Keeps splashing water out of an empty socket when its sprung lid is shut.
- Lid recess, measured from the socket's axis: 46.8 across, with a lobe of R5.2 centred 22.5 below; 1.5 deep. The lid's skirt round it must land on the socket's rim.
- Rim: flat, bore 45, with a keyway of R3.7 centred 22.5 below.
- A peg on the lid, 4.8 wide, passes through from 19.4 to 24.9 below the axis.
- Hinge pin 33.6 above the axis; the spring gives 135 N mm with the lid shut, less friction.
- Fixed by hand, no clamps or curing.
- Outdoors, -25 to 40 °C; 100,000 a year.

The spring is weak, so softness comes first. Solid rubber would hold the lid off the rim. Soft closed-cell EPDM foam gives way at up to 14 kPa for a quarter's squeeze and does not soak up water.

At 2 mm thick it stands 0.5 out of the recess, exactly that quarter. It touches about 130 mm² of rim, roughly 36 from the hinge: 0.014 × 130 × 36 = 66 N mm, half of what the spring gives.

It is die cut from self-adhesive sheet. The outline is 0.1 inside the recess and the bore is 40 across, so the band is wide enough to handle and stick. A notch clears the peg, and the lobe carries the seal round the keyway. Over most of the rim the contact is only 0.8 wide, so the seal must be stuck on centrally.

The model, in build123d:

```python
"""Lid seal."""

from build123d import *

PLAY = 0.2
KEY_AT = 22.5
LID_R = 25.8
TAB_R = 6.9
SKIRT_T = 2.4
PEG_W = 4.8
PEG_FROM = 19.4
SEAL_T, SEAL_BORE_R = 2, 20  # 66 N mm squeeze it by a quarter, and the skirt lands on the rim


def lid_outline(inset=0):
    with BuildSketch() as outline:
        with Locations(Rot(0, 0, -90)):
            Circle(LID_R - inset)
        with Locations(Location((0, -KEY_AT), 90)):
            Circle(TAB_R - 0.7 * inset)
        fillet(outline.vertices(), 1 + inset)
    return outline.sketch


def peg_outline():
    with BuildSketch() as outline:
        with Locations((0, -KEY_AT)):
            Circle(PEG_W / 2)
            Rectangle(PEG_W, KEY_AT - PEG_FROM, align=(Align.CENTER, Align.MIN))
    return outline.sketch


with BuildPart() as seal:
    with BuildSketch():
        add(lid_outline(SKIRT_T + PLAY / 2))
        Circle(SEAL_BORE_R, mode=Mode.SUBTRACT)
        add(peg_outline(), mode=Mode.SUBTRACT)
    extrude(amount=SEAL_T)

result = seal.part
```
